This flange closes the oil room of a robot's wrist joint and carries its servo motor, 7.5 kg and 110 mm square, whose splined shaft must run true to the reducer at up to 6,000 rpm. The joint's drum is 200 mm across, with a 158 H7 bore right through it and eight M6 threads on 180 mm, the first at 22.5°; the motor's face must stand 16 mm off the drum's, on a 79.98 mm spigot and four M8 screws on 130 mm at 45°. The motor brings its own shaft seal and an O-ring on its spigot, which close the flange's bore. Oil is filled and vented through the flange with the motor in place, and 600 are needed a year.

Running true decides the process. The part is turned from 6061 billet, and the two diameters that centre things, the 157.98 mm spigot and the 80 mm motor bore, are ground. The spigot is only 0.02 mm under the drum's nominal bore.

The plate is 16 mm thick, as the motor's position asks, and 198 mm across, just inside the drum's rim. The spigot is 7.5 mm long, enough to hold the seal's groove, and the flange seats on its face. A groove 4 mm wide and 2.4 mm deep in the spigot squeezes a 3 mm O-ring by about a fifth.

The M8 threads are blind, 12 mm deep in 23.5 mm of metal, so no oil creeps out along the screws. Two M12 × 1.5 plug holes lie 67 mm from the centre, beyond the motor's flat sides: one fills while the other vents.

The part in OpenSCAD (millimetres):

```openscad
// Wrist motor flange.

$fn = 240;

PITCH = 1.25;  // ISO coarse, M8
CLEAR = 6.6;  // ISO 273 medium, M6
LEAD = 0.8;  // lead-in chamfer

// Servo motor
motor_pilot = 80;
motor_circle = 130;
motor_thread = 8;
core_drill = 6.8;

// Cover
od = 198;
pilot = 158;
thick = 16;
screw_circle = 180;
plug = 12;
plug_at = 67;
tap = 12;
COVER_SPIGOT = 7.5;
MOTOR_PLAY = 0.02;  // comes off the ground spigots of flange and motor: the shaft stands 0.02 off the reducer's axis, and 0.06 at the limits

// For an O-ring of 3 mm cord, ISO 3601.
groove_d = pilot - 4.8;
groove_z = [-5.2, -1.2];

eps = 1;

module circle_of(d, count, start = 0) {
    for (k = [0 : count - 1])
        rotate([0, 0, start + 360 * k / count])
            translate([d / 2, 0, 0])
                children();
}

// The outside and the bore, with every free edge chamfered.
module body() {
    spigot_r = (pilot - MOTOR_PLAY) / 2;
    r = od / 2;
    bore_r = motor_pilot / 2;

    rotate_extrude()
        polygon([
            [spigot_r - LEAD, -COVER_SPIGOT],
            [spigot_r, -COVER_SPIGOT + LEAD],
            [spigot_r, groove_z[0]],
            [groove_d / 2, groove_z[0]],
            [groove_d / 2, groove_z[1]],
            [spigot_r, groove_z[1]],
            [spigot_r, 0],
            [r - LEAD, 0],
            [r, LEAD],
            [r, thick - LEAD],
            [r - LEAD, thick],
            [bore_r + LEAD, thick],
            [bore_r, thick - LEAD],
            [bore_r, -COVER_SPIGOT + LEAD],
            [bore_r + LEAD, -COVER_SPIGOT]
        ]);
}

module through(d, z0, z1) {
    translate([0, 0, z0 - eps])
        cylinder(d = d, h = z1 - z0 + 2 * eps);
}

// A blind tapped hole that goes down from z = 0.
module tapped(d, depth) {
    r = core_drill / 2;
    deep = depth + 2.5 * PITCH;  // how deep the drill's full diameter goes

    rotate_extrude()
        polygon([
            [0, eps],
            [0, -deep - 0.6 * r],
            [r, -deep],
            [r, -depth],
            [d / 2, -depth],
            [d / 2, eps]
        ]);
}

difference() {
    body();

    circle_of(screw_circle, 8, 22.5)
        through(CLEAR, 0, thick);

    translate([0, 0, thick])
        circle_of(motor_circle, 4, 45)
            tapped(motor_thread, tap);

    circle_of(2 * plug_at, 2, 90)
        through(plug, -COVER_SPIGOT, thick);
}
```
